Three coils and a hand ring must each be able to turn one trip shaft past 7.6°, where it lets its latch go. The coils turn it through 10° and the ring through 18°, and this part passes their push to it. Distances run forward from the rear frame plate's inner face, and sideways from the shaft's axis as seen from the front. The shaft offers two flats, at 13 to 22.7 mm and 49 to 59 mm. The coils' 4 mm rods push up, 38 mm to the left, at 21, 67 and 113 mm, with at most 80 N; the ring's peg pulls down 48 mm to the right, between 43 and 68 mm. A latch 12 mm thick passes the shaft at 23 to 35 mm, the front plate starts at 68 mm with an opening from 18 to 58 mm left, and a 3 N return spring hooks on 15 mm to the left, at 7 mm. 2,000 a year.

One flat plate can reach all five places, so I cut it by laser from 3 mm S355 without a bend.

A strip from 25 to 46 mm left of the shaft runs over all three rods and out through the front plate's opening. The outermost rod pushes 48 mm beyond the web, where 80 N bend the strip by 0.3 mm. In 2 mm sheet it would be 1.0 mm, lost from the rod's stroke.

Two 9 mm bands lie on the shaft's flats, each with a 4.5 mm hole for an M4 screw. Between them the plate is cut away from 22.5 to 38 mm, where the latch passes. A broad web from 38 to 65 mm then carries the outer coils' push to the shaft.

The front band runs on to 58 mm right, 10 mm past the ring's peg. A narrow tongue with a wider head holds the return spring.

The part in CadQuery (millimetres):

```python
"""Trip paddle. Its broad web carries the outer coils' push to the shaft, between the latch and the front plate."""

import cadquery as cq

CLEARANCE = {3: 3.4, 4: 4.5, 5: 5.5, 6: 6.6, 8: 9, 10: 11, 12: 13.5, 16: 17}
SPAN = 68
MID, CAM_T = 29, 12
RELEASE_D = 16
PADDLE_T = 3
PADDLE_SCREWS = (18, 54)
RETURN_ARM = 15
RETURN_LEVEL = 7
PULL_ARM = 48
COIL_ARM = 38
COIL_LEVELS = (21, 67, 113)


TRIP_NOTCH_W = CAM_T + 2


def paddle(*points):
    """Points are (x from the shaft, distance forward from the rear plate). Forward is -Y, and z = 0 lies on the shaft's flats."""
    plate = (
        cq.Workplane("XY")
        .polyline([(x, -level) for x, level in points])
        .close()
        .extrude(PADDLE_T)
        .edges("|Z")
        .fillet(1.5)
    )
    # the return spring hangs on this tongue
    tongue = cq.Workplane("XY", origin=(-RETURN_ARM, 2 - RETURN_LEVEL, 0))
    stem = tongue.center(0, -6).rect(PADDLE_T, 12).extrude(PADDLE_T)
    head = tongue.center(0, 1.5).rect(5, 3).extrude(PADDLE_T).edges("|Z").fillet(0.8)
    return (
        plate.union(stem)
        .union(head)
        .faces(">Z")
        .workplane(origin=(0, 0, 0))
        .pushPoints([(0, -level) for level in PADDLE_SCREWS])
        .hole(CLEARANCE[4])
    )


PADDLE_BANDS = [level + side * 4.5 for level in PADDLE_SCREWS for side in (-1, 1)]

a, b, c, d = PADDLE_BANDS
left, inner, right, front = -COIL_ARM - 8, 13 - COIL_ARM, PULL_ARM + 10, COIL_LEVELS[-1] + 5
near, far, edge = MID + TRIP_NOTCH_W / 2 + 2, SPAN - 3, -RELEASE_D / 2

result = paddle((left, a), (6, a), (6, b), (inner, b), (inner, near), (edge, near), (edge, c), (right, c), (right, d), (edge, d), (edge, far), (inner, far),
                (inner, front), (left, front))
```
